This link carries a welding robot's elbow 620 mm from its shoulder, held from one side. Distances count from the shoulder drive's output face, 140 mm across with twelve M10 on a 96 mm circle. The elbow drive's output faces the same way, 12 mm further toward the link: 96 mm across, nine M8 on 68 mm. The drives' noses, 160 and 113 mm across, need shielding from grit. Two cables, 12 and 9 mm, enter and leave through M32 × 1.5 glands on the drives' side. Stops reach 3 to 4 mm past the datum face. Shoulder stops, 26 mm across on a 120 mm radius, must be met at 51° and −37° from the line to the elbow, rearward positive; elbow stops, 22 mm across on 93 mm, at 108° and −156° from that line extended. Peaks are 1,960 and 612 N m. 400 a year; weight loads the shoulder.

Held from one side, the arm is twisted as well as bent, so it is a closed box, up to 105 mm deep with walls of about 8 mm. A356 keeps it light. Sand casting suits the closed hollow: milled from solid it would start as a 74 kg billet and still need a lid.

An open pocket at each end gives access to the output screws. Openings 40 mm across join the pockets to the hollow, so one core forms all three and is well supported. The cables use the same hollow, between gland threads 290 and 470 mm from the shoulder.

Each output sits in a 2 mm deep spigot bore. A 6 mm reamed hole in its floor, on the bolt circle, takes a pin that clocks the joint. Cast skirts reach over the drives' noses with 2 mm of clearance all round.

The stop dogs are cast on beside the skirts and overlap the stops by more than 20 mm. Small drain holes keep water out of the pockets.

The model, in CadQuery:

```python
"""Lower arm. The shoulder turns about the y axis; x runs to the elbow, z to the rear. The shoulder drive's output face, from which the brief counts, is y = -50, and toward the link is -y."""

import math
import cadquery as cq

PITCH = {3: 0.5, 4: 0.7, 6: 1, 32: 1.5}


def polar(radius, angle, centre=(0, 0)):
    return centre[0] + radius * math.cos(math.radians(angle)), centre[1] + radius * math.sin(math.radians(angle))


def facing(y, x=0, z=0):
    """The workplane through a point that looks along -y; its own axes are x and z."""
    return cq.Workplane("XZ", origin=(x, y, z))


ARM_LENGTH = 620
J2_FORWARD, J2_BACK, J3_DOWN, J3_UP = 155, 85, 80, 150
OVERRUN, J3_DOWN_OVERRUN = 2, 5  # from a software limit to its hard stop
STOCK = 3  # on cast faces that are machined
DRAFT = 1.5
ZERO_BLADE = 6
SPIGOT = 2
DOWEL = (6, 16)
J2_STOP_D, J3_STOP_D = 26, 22
J2_DOG_R, J2_DOG_ROOT, J2_DOG_ARC, J3_DOG_R, J3_DOG_ARC, J3_DOG_SWEEP = 8, 14, 16, 7, 12, 60
PLUG_D = 10

J2_STOP_R = 120
J2_STOP_ANGLES = (228, 256)
J2_ZERO_ANGLE = 77
ARM_OUTLINE = [(0, -100, 24), (45, -90, 26), (94, -67, 34), (139, -50, 44), (206, -32, 54), (271, -19, 58), (334, -13, 58), (396, -9, 56), (456, -10, 50), (505, -17, 38), (546, -35, 24), (578, -63, 16),
               (620, -76, 15), (658, -66, 15), (686, -38, 15), (696, 0, 15), (686, 38, 15), (655, 69, 15), (605, 89, 17), (550, 102, 19), (490, 112, 20), (420, 121, 20), (340, 128, 20), (260, 131, 20),
               (180, 130, 20), (100, 125, 20), (25, 112, 22), (-45, 90, 24), (-87, 50, 24), (-100, 0, 24), (-87, -50, 24), (-50, -87, 24)]
ARM_BACK, ARM_PARTING = -58, -62
ARM_FLANK = [(ARM_BACK, 2.5, 0), (ARM_PARTING, 0, 0), (-120, 0, 0.22)]
ARM_CROWN = [ARM_FLANK[-1], (-136, 0, 0.4), (-149, 0, 0.6), (-158, 0, 0.8), (-163, 0, 1)]
ARM_HOLLOW = [(-66, 8, 0), (-84, 7.5, 0.08), (-102, 7.5, 0.15), (-119, 7.5, 0.23), (-135, 7.5, 0.43), (-147, 7, 0.66), (-155, 6, 0.94)]
ARM_CROWN_FALL = 11  # the crown is this much lower at the elbow
ARM_CORE_SPAN = [(112, -90, 14), (505, -50, 14), (503, 130, 14), (150, 150, 10), (124, 104, 14), (100, 40, -44), (106, -34, 14)]
SHOULDER_POCKET = [(0, 0, 70), (100, 40, 33)]
ELBOW_POCKET = [(ARM_LENGTH, 0, 55), (558, 35, 26)]
POCKET_Y, POCKET_DOORS, DOOR_R = -86, (((105, 42), (165, 55)), ((553, 38), (505, 48))), 20
J2_OUTPUT, J3_OUTPUT = -50, -62
OUTPUT_SCREWS = ((96, 12, 11, 18), (68, 9, 9, 14))  # bolt circle, count, clearance, grip
OUTPUT_DS = (140, 96)
OUTPUT_RINGS = ((48, 3, 2.3), (40, 3, 2.3))  # O-rings on the outputs, inside the screws: bore, cord, depth of the recess
SKIRTS = ((0, 97, -20.5, 160, J2_OUTPUT), (ARM_LENGTH, 72, -46.5, 113, J3_OUTPUT))  # x, radius, end y, the unit's nose and output that it covers
ARM_SCREW_WELLS = ((0, 116, J2_OUTPUT - 18), (ARM_LENGTH, 85, J3_OUTPUT - 14))  # x, diameter, floor y
HUB_COVER_DS = (138, 108)
POCKET_BRACKET_SEATS = ((104, 21, -48), (551, 39, 150.5))  # x, z, angle
ARM_PADS = ((((198, 73), (204, 45)), -162), (((490, 75), (483, 47)), -157))  # two tapped holes each for hose brackets, and the pad's y
J3_STOP_R, J3_STOP_ANGLES = 93, (19, 46)
J2_TOUCH, J3_TOUCH = (math.degrees((stop / 2 + dog) / r) for stop, dog, r in ((J2_STOP_D, J2_DOG_R, J2_STOP_R), (J3_STOP_D, J3_DOG_R, J3_STOP_R)))
J2_DOGS = [J2_STOP_ANGLES[1] + J2_TOUCH - 90 + J2_FORWARD + OVERRUN, J2_STOP_ANGLES[0] - J2_TOUCH - 90 - J2_BACK - OVERRUN]
J3_DOGS = [J3_STOP_ANGLES[0] - J3_TOUCH - 90 - J3_DOWN - J3_DOWN_OVERRUN, J3_STOP_ANGLES[1] + J3_TOUCH - 90 + J3_UP + OVERRUN]
DOG_Y = -32  # end of the cast stop dogs
J3_ZERO_ANGLE = -94  # on the elbow


def shape(outline, y, inset=0):
    """The closed wire around the circles (x, z, radius) of an outline; a negative radius makes a hollow."""
    circles = [(x, z, r - inset) for x, z, r in outline]
    pairs = list(zip(circles, circles[1:] + circles[:1]))
    normals = [math.degrees(math.atan2(b[1] - a[1], b[0] - a[0]) - math.acos((a[2] - b[2]) / math.dist(a[:2], b[:2]))) for a, b in pairs]
    arcs = []
    for a, before, after in zip(circles, normals[-1:] + normals, normals):
        sweep = (after - before) % 360 if a[2] > 0 else -((before - after) % 360)
        arcs.append((polar(a[2], before, a), polar(a[2], before + sweep / 2, a), polar(a[2], after, a)))
    wire = facing(y).moveTo(*arcs[0][0])
    for (_, middle, end), (following, _, _) in zip(arcs, arcs[1:] + arcs[:1]):
        wire = wire.threePointArc(middle, end).lineTo(*following)
    return wire.close()


def drafted(outline, levels, widest, draft=DRAFT, inset=0):
    """A body between levels of y that narrows both ways from the widest one."""
    wires = [shape(outline, y, inset + abs(y - widest) * math.tan(math.radians(draft))).val() for y in levels]
    return cq.Workplane(obj=cq.Solid.makeLoft(wires, True))


def turned(x, profile):
    """A body of revolution about the line along y at x, from (radius, y) corners."""
    return cq.Workplane("XY", origin=(x, 0, 0)).polyline(profile).close().revolve(360, (0, 0, 0), (0, 1, 0))


def skin(steps, *bands):
    """A closed body through smooth loops, each in two halves. Bands of loops meet in creases; steps spaces the points of every loop alike."""
    n = len(steps)

    def half(p, a, b):
        length = sum(steps[a:b])
        ways = [(p[(k + 1) % n] - p[k - 1]) * (length / (steps[k % n] + steps[k - 1])) for k in (a, b)]
        return cq.Edge.makeSpline([p[k % n] for k in range(a, b + 1)], tangents=ways, parameters=[sum(steps[a:k]) / length for k in range(a, b + 1)], scale=False)

    def wire(loop):
        return cq.Wire.assembleEdges([half(loop, 0, n // 2), half(loop, n // 2, n)])

    sides = [face for band in bands for face in cq.Solid.makeLoft([wire(loop) for loop in band]).Faces() if face.geomType() != "PLANE"]
    ends = [cq.Face.makeFromWires(wire(loop)) for loop in (bands[0][0], bands[-1][-1])]
    return cq.Workplane(obj=cq.Solid.makeSolid(cq.Shell.makeShell(sides + ends)).fix())


def arm_body(*bands):
    """A loft through the arm's outline, drawn in by its own amount at each level."""
    around = list(zip(ARM_OUTLINE[-1:] + ARM_OUTLINE, ARM_OUTLINE, ARM_OUTLINE[1:] + ARM_OUTLINE[:1]))

    def loop(y, inset, share):
        points = []
        for a, (x, z, crown), b in around:
            along = (cq.Vector(x - a[0], z - a[1], 0).normalized() + cq.Vector(b[0] - x, b[1] - z, 0).normalized()).normalized()
            p = cq.Vector(x, z, 0) + cq.Vector(-along.y, along.x, 0) * (inset + share * crown)
            points.append(cq.Vector(p.x, y + ARM_CROWN_FALL * share * p.x / ARM_LENGTH, p.y))
        return points

    return skin([math.dist(p[:2], b[:2]) for _, p, b in around], *[[loop(*level) for level in band] for band in bands])


def arm_pattern():
    """The outside as cast, parted just in front of its back."""
    arm = arm_body(ARM_FLANK[:2], ARM_FLANK[1:], ARM_CROWN)
    for x, r, end, nose, output in SKIRTS:
        inside, floor = nose / 2 + 2 - STOCK, output + STOCK + 1
        arm = arm.union(turned(x, [(0, ARM_PARTING), (r, ARM_PARTING), (r - 1.5, end + STOCK), (inside, end + STOCK), (inside - 1.5, floor), (0, floor)]))
    for angle, behind in zip(J2_DOGS, (J2_DOG_ARC, -J2_DOG_ARC)):
        first, last = sorted((angle, angle + behind))
        root, tip = (SKIRTS[0][1] + 3, J2_DOG_ROOT), (J2_STOP_R, J2_DOG_R + 0.5)
        outline = [(*polar(r, a), size) for (r, size), a in ((root, first), (tip, first), (tip, last), (root, last))]
        arm = arm.union(drafted(outline, (DOG_Y, ARM_PARTING, ARM_PARTING - 8), widest=ARM_PARTING))
    for angle, behind in zip(J3_DOGS, (-J3_DOG_ARC, J3_DOG_ARC)):
        first, middle, last = (polar(J3_STOP_R, a, (ARM_LENGTH, 0)) for a in sorted((angle, angle + behind, angle + 2 * behind)))
        hollow = polar(J3_STOP_R - J3_DOG_R - J3_DOG_SWEEP - 0.5, angle + behind, (ARM_LENGTH, 0))
        outline = [*((*at, J3_DOG_R + 0.5) for at in (first, middle, last)), (*hollow, -J3_DOG_SWEEP)]
        arm = arm.union(drafted(outline, (DOG_Y, ARM_PARTING, ARM_PARTING - 12), widest=ARM_PARTING))
    for points, y in ARM_PADS:
        arm = arm.union(drafted([(x, z, 11) for x, z in points], (y + 8, y), widest=y + 8, draft=15))
    return arm


def arm_core():
    """The hollow, the two pockets and the doors between them."""
    core = arm_body(ARM_HOLLOW).intersect(shape(ARM_CORE_SPAN, -50).extrude(120))
    for pocket, (x, d, floor), (start, end) in zip((SHOULDER_POCKET, ELBOW_POCKET), ARM_SCREW_WELLS, POCKET_DOORS):
        core = core.union(drafted(pocket, (POCKET_Y - STOCK, -148, -195), widest=-148, draft=1.2, inset=-2))
        top, r = POCKET_Y - STOCK - 1, d / 2 - STOCK
        core = core.union(turned(x, [(0, top), (r, top), (r - 1, floor - STOCK), (0, floor - STOCK)]))
        way = cq.Vector(end[0] - start[0], 0, end[1] - start[1])
        core = core.union(cq.Workplane(obj=cq.Solid.makeCylinder(DOOR_R, way.Length, cq.Vector(start[0], -118, start[1]), way)))
    return core


def tapped(part, plane, points, d, depth):
    """Cuts tapped holes, with the drill two pitches deeper than the thread."""
    part = part.copyWorkplane(plane).pushPoints(points).hole(d - PITCH[d], depth + 2 * PITCH[d])
    return part.copyWorkplane(plane).pushPoints(points).hole(d, depth)


arm = arm_pattern().cut(arm_core())

# machined faces
for x, r, end, _, _ in SKIRTS:
    arm = arm.cut(facing(end, x).circle(r + 1).extrude(-8))
for pocket in (SHOULDER_POCKET, ELBOW_POCKET):
    arm = arm.cut(shape(pocket, POCKET_Y).extrude(STOCK + 1))

# seats of the two outputs, each with its spigot and O-ring recess
for (x, _, end, nose, output), out_d, (bore, cord, depth) in zip(SKIRTS, OUTPUT_DS, OUTPUT_RINGS):
    r, spigot_r, ring_r, floor = nose / 2 + 2, out_d / 2, bore / 2 + cord, output + SPIGOT
    arm = arm.cut(turned(x, [
        (0, end), (r + 0.5, end), (r, end - 0.5), (r, floor),
        (spigot_r + 0.5, floor), (spigot_r, floor - 0.5), (spigot_r, output),
        (ring_r, output), (ring_r, output - depth), (0, output - depth),
    ]))

# screw wells, with the holes in their floors
for (x, d, floor), (pcd, count, clearance, grip), cover_d in zip(ARM_SCREW_WELLS, OUTPUT_SCREWS, HUB_COVER_DS):
    r = d / 2
    arm = arm.cut(turned(x, [(0, POCKET_Y), (r + 0.5, POCKET_Y), (r, POCKET_Y + 0.5), (r, floor), (0, floor)]))
    arm = arm.copyWorkplane(facing(floor, x)).polarArray(pcd / 2, 0, 360, count).hole(clearance, grip)
    arm = arm.copyWorkplane(facing(floor, x)).pushPoints([(0, 0)]).hole(PLUG_D, grip)  # grease from the motor's side leaves here, through the unit
    # the dowel lies between two of the output's screws
    output = cq.Workplane("ZX", origin=(x, floor + grip, 0))
    arm = arm.copyWorkplane(output).pushPoints([polar(pcd / 2, 90 - 180 / count)]).hole(DOWEL[0], DOWEL[1] / 2)
    arm = tapped(arm, facing(POCKET_Y, x), [polar(cover_d / 2 - 6, 80 + 120 * k) for k in range(3)], 3, 7)

# zero marks
for x, y, angle, radius, height, length in ((0, DOG_Y - 10, J2_ZERO_ANGLE, J2_STOP_R + 4, 11, 10), (ARM_LENGTH, DOG_Y - 6, J3_ZERO_ANGLE, J3_STOP_R - 13, 7, 20)):
    mark = facing(y, x).transformed(rotate=(0, 0, angle - 90)).center(radius + (ZERO_BLADE + length) / 2, 0)
    arm = arm.cut(mark.slot2D(length + ZERO_BLADE, ZERO_BLADE).extrude(-height))

# cable ports in the back, given as (z, x)
arm = tapped(arm, cq.Workplane("ZX", origin=(0, ARM_BACK, 0)), [(50, 290), (45, 470)], 32, 10)

# brackets and drains
for x, z, angle in POCKET_BRACKET_SEATS:
    arm = tapped(arm, facing(POCKET_Y, x, z).transformed(rotate=(0, 0, angle)), [(-14.5, -8), (-14.5, 8)], 4, 8)
for points, y in ARM_PADS:
    arm = tapped(arm, facing(y), list(points), 6, 12)
arm = arm.copyWorkplane(facing(POCKET_Y)).pushPoints([(124, 32), (540, 42)]).hole(5.5, ARM_BACK - POCKET_Y)

result = arm
```
